Design the upper tray of a serving robot. It carries 5 kg: a 250 mm dinner plate with a glass beside it, on a loose rubber mat. Dishes must not slide off when the robot stops hard.

Datum: the tray's centre, x sideways, y towards the figure. It rests on two metal flanges, one on each side, which support it from x = 118 outward, between about y = −115 and 107. M4 threads lie below them at (±165.5, 39.0) and (±157.0, −30.4). Two small sensors hang under the tray's floor at (±92, −93), each with two M4 threads 30 mm apart in x.

The figure's front is about 200 mm behind the centre. There are 260 mm free in front and 280 mm to each side. The tray is wiped after every round, indoors, and 60 are needed a year.

A shallow dish with a raised edge keeps the plates aboard, and in one piece it wipes clean. It is vacuum formed from white ABS sheet, so it needs no paint that cutlery could scratch, and only a single-sided tool.

The size is 456 × 340 mm. The floor takes a 402 × 286 mm mat, enough for plate and glass. The inside is 21.9 mm deep, and its walls slope 22° to release from the tool and let a hand under a plate. A flat rim stiffens the edge. A 3.6 mm sheet can't follow a sharp bend from wall to rim, so this bend has a radius of 4 mm below and 7.6 mm above, the same pair as at the floor; 9.5 mm of the rim stay flat.

The wall is 3.6 mm. With all 5 kg in the middle of the 236 mm between the flanges, the floor alone sees 2.9 N m on 633 mm³, or 4.6 MPa, before the sides help.

All eight screw holes are 4.5 mm with 9 mm countersinks, so the heads lie flush and the mat covers them.

The part in build123d (millimetres):

```python
"""Upper tray, built about its centre with the rim's top at z = 0.

The y values in the constants count from the robot's middle, which lies 312 behind the tray's centre.
"""

import math
from build123d import *

SIDES = (1, -1)  # left, right
CLEAR = {3: 3.4, 4: 4.5, 5: 5.5, 6: 6.6, 8: 9}  # ISO 273 medium clearance holes
ARM_X, ARM_TOE = 199, 7  # the M4 threads under the flanges lie along the figure's two arms: their x at the robot's middle, and the degrees by which they turn in toward the hand
TRAY_WALL, TRAY_DEPTH, TRAY_RIM, TRAY_SLOPE, TRAY_CORNER = 3.6, 25.5, 13, 22, 46
UPPER_TRAY = (456, 340, -312, 1012)  # width, depth, middle y, height of the rim
PALM_SCREW_YS = (-275, -345)  # these two count along the turned arms, and come to -273.0 and -342.4 in y
TRAY_SENSOR_X, TRAY_SENSOR_Y, TRAY_SENSOR_PITCH = 92, -405, 30


def arm_place(side):
    return Pos(side * ARM_X, 0, 0) * Rot(0, 0, -side * ARM_TOE)


def tray_hollow(size, grow=0.0):
    """The room inside a tray, or with grow its outer body; the rim's top is at z = 0."""
    depth, slope = TRAY_DEPTH - TRAY_WALL + grow, math.radians(TRAY_SLOPE)
    inset = TRAY_RIM + TRAY_WALL - 2 - grow / math.cos(slope)
    with BuildPart() as hollow:
        with BuildSketch():
            RectangleRounded(size[0] - 2 * inset, size[1] - 2 * inset, TRAY_CORNER - inset)
        extrude(amount=-depth, taper=TRAY_SLOPE)
        fillet(hollow.edges().group_by(Axis.Z)[0], 4 + grow)
    return hollow.part


def palm_screws(side, ys=PALM_SCREW_YS):
    return [(round(p.X, 1), round(p.Y, 1)) for p in ((arm_place(side) * Pos(0, y)).position for y in ys)]


def tray_sensor_screws(side):
    return [(side * TRAY_SENSOR_X + way * TRAY_SENSOR_PITCH / 2, TRAY_SENSOR_Y) for way in SIDES]


def upper_tray_holes():
    return [hole for side in SIDES for hole in palm_screws(side) + tray_sensor_screws(side)]


size = UPPER_TRAY
holes = upper_tray_holes()
countersunk = True

with BuildPart() as dish:
    with BuildSketch():
        RectangleRounded(*size[:2], TRAY_CORNER)
    extrude(amount=-TRAY_WALL)
    add(tray_hollow(size, TRAY_WALL))
    add(tray_hollow(size), mode=Mode.SUBTRACT)
    for face, radius in ((-1, 4 + TRAY_WALL), (-2, 4)):  # the sheet's bend from wall to rim, on the rim's top and on its underside
        fillet(dish.faces().filter_by(Axis.Z).sort_by(Axis.Z)[face].inner_wires()[0].edges(), radius)
    with Locations(*[(x, y - size[2], (TRAY_WALL - TRAY_DEPTH) * countersunk) for x, y in holes]):
        if countersunk:
            CounterSinkHole(CLEAR[4] / 2, 4.5, TRAY_WALL + 1, 90)
        else:
            Hole(CLEAR[4] / 2, TRAY_WALL + 0.5)

result = dish.part
```
